Four open rotors on an indoor toy quadcopter need a guard against walls, ceilings and light touches.

Origin: ground level under the craft's centre. The rotors are 30 mm across, centred at x, y ±16.5 mm, with blades at z 26.9 and hubs up to z 29.8.

The guard is held only by four spring clips on the diagonals, 41.8 mm from centre at z 21.3. Each clip takes a 1.4 mm round bar lying square to the diagonal. It is 2.8 mm wide and opens upward through a 1.15 mm mouth. The guard must not creep round in the clips, and it must come off by hand.

The craft weighs 19 g and meets walls at 1 m/s, about 9 mJ. Stay within 100 mm across and z 40, let air through, and save every tenth of a gram. 100,000 a year.

Polypropylene bends a long way without cracking. One moulding makes the ring and all four domes, and the parting line runs along the middle of the bars, so two plates suffice.

The ring is a 1.4 mm bar, 85 mm across, to suit the clips. It lies below the blades and outside their circle. Beads of 2.4 mm stand on both sides of each clip with 0.15 mm play and stop it creeping round.

A sloping hoop runs round each rotor as a band on edge, 0.95 mm thick and up to 2.0 mm deep, since depth gives stiffness for little mass. At blade height it clears the tips by little more than 2 mm. Above it a level crown of 25.6 mm, at z 35.1, meets the ceiling. Struts and braces of about 0.9 mm tie these to the ring.

Two cross bars close each crown, 4.9 mm above the hub. They are the weakest place: I estimate contact at 1.5 N, still to be tested.

The part in CadQuery (millimetres):

```python
"""Cage."""

from math import cos, radians, sin
import cadquery as cq

RING_D, RING_BAR, RING_Z = 85, 1.4, 21.3
RING_R = (RING_D - RING_BAR) / 2
CROWN_AT, CROWN_R, CROWN_Z, CROWN_BAR = 16.7, 12.8, 35.1, 1.0
HOOP_BAR, STRUT_BAR, BRACE_BAR = 0.95, 0.9, 0.88  # no bar thinner than fills
HOOP_FOOT, STRUT_FOOT, BRACE_FOOT, CROWN_STEP, CRANK_AT = 54, 55.5, 69, 22.5, 7.6
HOOP = ((20.0, 34.8, 22.4), (13.0, 34.4, 25.4), (7.3, 31.8, 27.5), (1.4, 24.2, 29.5), (0.3, 17.4, 30.4), (1.4, 10.9, 30.9), (5.1, 5.1, 30.9))
HOOP_DEPTHS = (1.15, 1.7, 2.0, 2.0, 1.6, 1.35, 1.35, 1.5, 1.6, 1.6, 1.55, 1.5)  # the hoop is a band on edge; at even steps from its foot to its middle
STRUT_BEND = 12
STRUT_KNEE, BRACE_KNEE, SPUR_KNEE = (23.1, 32.6, 31.0), (11.4, 35.7, 24.9), (3.0, 23.0, 32.6)
BEAD_D, BEAD_L = 2.4, 1.0
CLIP_W = 2.8


def polar(radius, angle, z, centre=0):
    return (centre + radius * cos(radians(angle)), centre + radius * sin(radians(angle)), z)


def bar(path, d, seam=(0, 0, 1)):
    """A round bar along a path."""
    way, seam = path.tangentAt(0), cq.Vector(seam)
    plane = cq.Plane(path.startPoint(), seam - way * way.dot(seam), way)
    return cq.Workplane(plane).circle(d / 2).sweep(path, transition="right", clean=False)


def cage_bars():
    """Centre line and thickness of each bar of a dome: crown, hoop, long and short struts, braces and cross bars."""
    swap = lambda points: [(y, x, z) for x, y, z in points]
    crown = lambda steps: polar(CROWN_R, 45 + steps * CROWN_STEP, CROWN_Z, CROWN_AT)
    foot = polar(RING_R, HOOP_FOOT, RING_Z)
    strut = [polar(RING_R - 0.4, STRUT_FOOT, RING_Z + 0.15), STRUT_KNEE, crown(1)]
    arcs = (([crown(0), crown(4), crown(8)], CROWN_BAR), ([HOOP[3], SPUR_KNEE, crown(5)], STRUT_BAR), ([polar(RING_R, BRACE_FOOT, RING_Z), BRACE_KNEE, HOOP[2]], BRACE_BAR))
    cross = [crown(4.9), (CROWN_AT - CRANK_AT, CROWN_AT, CROWN_Z), (CROWN_AT + CRANK_AT, CROWN_AT, CROWN_Z), crown(-3.1)]
    hoop = [foot, *HOOP, *swap([foot, *HOOP[:-1]])[::-1]]
    vectors = lambda points: [cq.Vector(*p) for p in points]
    bars = [(cq.Edge.makeSpline(vectors(hoop)), HOOP_BAR)]
    bars += [(cq.Edge.makeThreePointArc(*vectors(side)), d) for points, d in arcs for side in (points, swap(points))]
    bars += [(cq.Wire.makePolygon(vectors(side)).fillet(STRUT_BEND), STRUT_BAR) for side in (strut, swap(strut))]
    bars += [(cq.Wire.makePolygon(vectors(side)), BRACE_BAR) for side in (cross, swap(cross))]
    return bars


def band(path, thickness, depths):
    """A flat band that stands on edge along a path."""
    sections = []
    for k, depth in enumerate(depths):
        place = k / (len(depths) - 1)
        way = path.tangentAt(place)
        plane = cq.Plane(path.positionAt(place), cq.Vector(0, 0, 1).cross(way), way)
        sections.append(cq.Workplane(plane).slot2D(depth, thickness, 90).val())
    return cq.Workplane(obj=cq.Solid.makeLoft(sections))


def cage_quarter():
    """A quarter of the ring with its two beads and its dome, whose hoop runs into its neighbours' over the x and y axes."""
    bead = (
        cq.Workplane()
        .cylinder(BEAD_L, BEAD_D / 2)
        .edges("%CIRCLE")
        .chamfer(0.25)
        .rotate((0, 0, 0), (0, 1, 0), -90)
    )
    hoop, *bars = cage_bars()
    quarter = band(*hoop, [*HOOP_DEPTHS, *HOOP_DEPTHS[-2::-1]])
    for path, d in bars:
        quarter = quarter.union(bar(path, d), clean=False)
    quarter = quarter.intersect(cq.Workplane().box(RING_D, RING_D, RING_D, centered=False), clean=False)
    ring = cq.Edge.makeCircle(RING_R, cq.Vector(0, 0, RING_Z), cq.Vector(0, 0, 1), 0, 90)
    quarter = quarter.union(bar(ring, RING_BAR, (0, 0, -1)), clean=False)
    for side in (-0.5, 0.5):
        place = (side * (CLIP_W + BEAD_L + 0.3), RING_R - 0.05, RING_Z)
        quarter = quarter.union(bead.translate(place).rotate((0, 0, 0), (0, 0, 1), -45), clean=False)
    return quarter


quarter = cage_quarter()
cage = quarter
for angle in (90, 180, 270):
    cage = cage.union(quarter.rotate((0, 0, 0), (0, 0, 1), angle), clean=False)

result = cage
```
